An RF generator of 34 kg rides on a small cart under an etch chamber, and the cart is rolled out over the clean room's floor to free the pump behind it; this part is the cart's base. From the middle of the cart's front, at floor level, the generator is 442 wide and 580 deep with its underside at 224, and its front end is screwed to a shell of 1.9 mm sheet, whose sides stand 498 apart inside, reach 440 back and span heights from 35 to 403. The generator's tail still needs a support, everything beyond 620 back belongs to water hoses, the swivel castors are 72 high with M8 x 15 stems and bear 40 kg each, and 360 bases are needed a year.

Two jobs meet here, rolling and holding up the generator's tail, and one plate bent to an angle does both. The floor lies at 72, on the castors. At 540 back it turns up to 224, and the tail rests on that edge.

There are three castors, as three wheels always stand on an uneven floor. Two sit 125 back at x ±205 and one 490 back in the middle, close to the upright that brings down the tail's load. With a cart of about 53 kg, the rear one carries 53 x 165 / 365 = 24 kg of its 40. The generator's centre lies about 100 inside the triangle's side edges, so the cart must be turned gently.

The plate is S235, 4.76 thick, laser cut and folded. That gives the M8 stems nearly four turns of thread, where the shell's 1.9 sheet would give one and a half. Small notches at the front clear the shell's folded corners.

The part in build123d (millimetres):

```python
"""Cart floor."""

import math
from build123d import *

ADD, CUT = Mode.ADD, Mode.SUBTRACT


def both(half, middle=0):
    return middle - half, middle + half


SHEET = 1.9
BEND = 1
PLATE_5 = 4.76
CART_X = both(251)
CART_DEPTH = 540
CASTOR_H = 72
RACK_UNIT_Z = 224
CASTORS = [Pos(x, y, CASTOR_H) for x, y in ((-205, 125), (205, 125), (0, 490))]


def filleted(points, radii, closed):
    """A wire through the points, with each corner rounded by its radius."""
    points, stops = [Vector(p) for p in points], []
    for k, (p, r) in enumerate(zip(points, radii)):
        if not r or not closed and k in (0, len(points) - 1):
            stops.append([p])
            continue
        a, b = (points[k - 1] - p).normalized(), (points[(k + 1) % len(points)] - p).normalized()
        half = math.acos(a.dot(b)) / 2
        stops.append([p + a * (r / math.tan(half)), p + (a + b).normalized() * (r / math.sin(half) - r), p + b * (r / math.tan(half))])
    edges = []
    for k, stop in enumerate(stops):
        if len(stop) == 3:
            edges.append(Edge.make_three_point_arc(*stop))
        onward = stops[(k + 1) % len(stops)][0]
        if (closed or k + 1 < len(stops)) and (onward - stop[-1]).length > 1e-6:
            edges.append(Edge.make_line(stop[-1], onward))
    return Wire(edges)


def outline(*corners):
    """A sketch with corners (u, v) or (u, v, radius)."""
    if sum(a[0] * b[1] - a[1] * b[0] for a, b in zip(corners, corners[1:] + corners[:1])) < 0:
        corners = corners[::-1]
    return Face(filleted([c[:2] for c in corners], [c[2] if len(c) > 2 else 0 for c in corners], True))


def rect(us, vs, r=0):
    return outline((us[0], vs[0], r), (us[1], vs[0], r), (us[1], vs[1], r), (us[0], vs[1], r))


def square(side, r=0):
    return rect(both(side / 2), both(side / 2), r)


def disc(d, u=0, v=0):
    return Face(Wire.make_circle(d / 2, Plane((u, v, 0))))


def prism(axis, sketches, span, mode=ADD):
    """Extrudes over a span of the axis. Sketches are in (y, z) for x, (x, z) for y and (x, y) for z."""
    low, high = sorted(span)
    plane = {"x": Plane.YZ.offset(low), "y": Plane.XZ.offset(-high), "z": Plane.XY.offset(low)}[axis]
    faces = [plane * face for sketch in (sketches if isinstance(sketches, list) else [sketches]) for face in sketch.faces()]
    extrude(faces, amount=high - low, dir=plane.z_dir, mode=mode)


def drill(places, d, depth, start=0):
    """Holes under the places, from start to depth."""
    extrude([place * Pos(0, 0, -depth) * disc(d) for place in places], amount=depth - start, mode=CUT)


def bent(axis, path, span, t=SHEET, r=BEND):
    """Folded sheet; the path follows the face that lies outside at the first bend."""
    points = [Vector(p) for p in path]
    ways = [(b - a).normalized() for a, b in zip(points, points[1:])]
    turns = [math.copysign(1, a.cross(b).Z) for a, b in zip(ways, ways[1:])]
    inward = [Vector(-w.Y, w.X) * turns[0] for w in (ways[0], *ways, ways[-1])]
    other = [p + (a + b) * (t / (1 + a.dot(b))) for p, a, b in zip(points, inward, inward[1:])]
    radii = [(0, 0), *((r + t, r) if turn == turns[0] else (r, r + t) for turn in turns), (0, 0)]
    prism(axis, outline(*[(p.X, p.Y, k[0]) for p, k in zip(points, radii)], *[(p.X, p.Y, k[1]) for p, k in zip(other, radii)][::-1]), span)


with BuildPart() as floor:
    bent("x", [(SHEET, CASTOR_H), (CART_DEPTH, CASTOR_H), (CART_DEPTH, RACK_UNIT_Z)], both(CART_X[1] - SHEET), PLATE_5, 5)  # the generator's tail lies on its back wall
    prism("z", [Pos(x, 0) * square(16) for x in CART_X], (CASTOR_H, CASTOR_H + PLATE_5), CUT)
    drill(CASTORS, 8, 0, -PLATE_5)

result = floor.part
```
